The wet cloth of a floor-wiping robot is held by hook tape, and the owner peels it off for washing. This part gives the fingers something to pull.

- It is sewn to the cloth's rear edge, on the side away from the floor, along a stitched hem 3.8 mm wide.
- At least 25 mm must stay free beyond the edge, for thumb and forefinger.
- Peeling takes a pull of up to 20 N.
- It trails behind the robot, so it must be soft and must not lift the cloth's edge.
- It is washed with the cloth.
- One for each cloth, 50,000 a year.

A piece of woven ribbon meets all of this: it is soft, washable and strong for its thickness. It is of polyester, cut with a hot die to a plain rectangle of 15.3 × 33 mm. The heat fuses the cut threads, which would otherwise fray in the wash, so there is nothing to form or fold.

About 4.4 mm of the length lies on the cloth's edge, which is more than the hem's 3.8 mm, so the stitches catch it across the full width. Some 28 mm stays free for the fingers.

At 0.3 mm thick it hardly raises the hem. A pull of 20 N puts 20 / (15.3 × 0.3) = 4.4 MPa on it, little for a woven ribbon, so the stitching is the weaker place. The corners are rounded by 0.5 mm.

The part in FreeCAD (millimetres):

```python
"""Tag. x and y are measured from the robot's middle, with +y forward: the cloth's rear edge is at y = -186.9 here.
z points to the floor, so the face at z = 0.3 lies on the hem."""

import FreeCAD as App
import Part
from FreeCAD import Vector

TAG_X, TAG_W, TAG_Y, TAG_T = -4.7, 15.3, (-215.5, -182.5), 0.3

tag = Part.makeBox(TAG_W, TAG_Y[1] - TAG_Y[0], TAG_T, Vector(TAG_X - TAG_W / 2, TAG_Y[0], 0))
corners = [e for e in tag.Edges if abs(e.CenterOfMass.z - TAG_T / 2) < 1e-6]

result = tag.makeFillet(0.5, corners)
Part.show(result)
```
